Above a car's headliner, the small plug of a visor lamp lies loose and would tap on the panel under it as the car drives. This part quietens it. The plug is 23 mm long, 7 mm wide and 6 mm high, measured from its wire end. A latch stands 2 mm out of one long side, from 16 mm to the far end, and must stay free for a finger; so must the mating face at 23 mm. The line fits it by hand without glue or tools, 150,000 times a year, and the roof gets as hot as 85 °C.

A soft layer between plug and panel is all that is needed. It is a strip of self-adhesive foam, 3 mm thick, cut on a steel-rule die, so it sticks without glue from the line.

The strip passes under the plug, folds round the long side away from the latch and laps 2 mm over the top. Along the plug it covers 1 to 17 mm, which leaves the mating face free. Beside the latch its edge steps back to about 13 mm, so a finger can reach in. On that side the strip runs on past the plug as a tapering tail, 19 mm long.

Most of the plug's top stays bare: the plug rests on its underside, where the foam runs across its full width.

The model, in CadQuery:

```python
"""Foam wrap. A strip that passes under the plug and folds back over it."""

import cadquery as cq

PLUG_L = 23
PLUG_H = 6
FOAM_T, FOAM_FOLD, FOAM_LAP = 3, -5, 3.5
FOAM_PLAN = [(1, -12), (17, -12), (17, 0), (13, 4), (15, 11), (10.5, 22.5), (3, 19.5), (1, 0)]

wrap = (
    cq.Workplane("YZ")
    .moveTo(FOAM_FOLD + 20, 0)
    .slot2D(40 + PLUG_H + 2 * FOAM_T, PLUG_H + 2 * FOAM_T)
    .moveTo(FOAM_FOLD + 20, 0)
    .slot2D(40 + PLUG_H, PLUG_H)
    .extrude(PLUG_L)
)
opening = (
    cq.Workplane("YZ")
    .moveTo(FOAM_FOLD + FOAM_LAP, 0)
    .rect(60, 20, centered=False)
    .extrude(PLUG_L)
)
plan = cq.Workplane("XY").polyline(FOAM_PLAN).close().extrude(2 * PLUG_H, both=True)

result = wrap.cut(opening).intersect(plan)
```
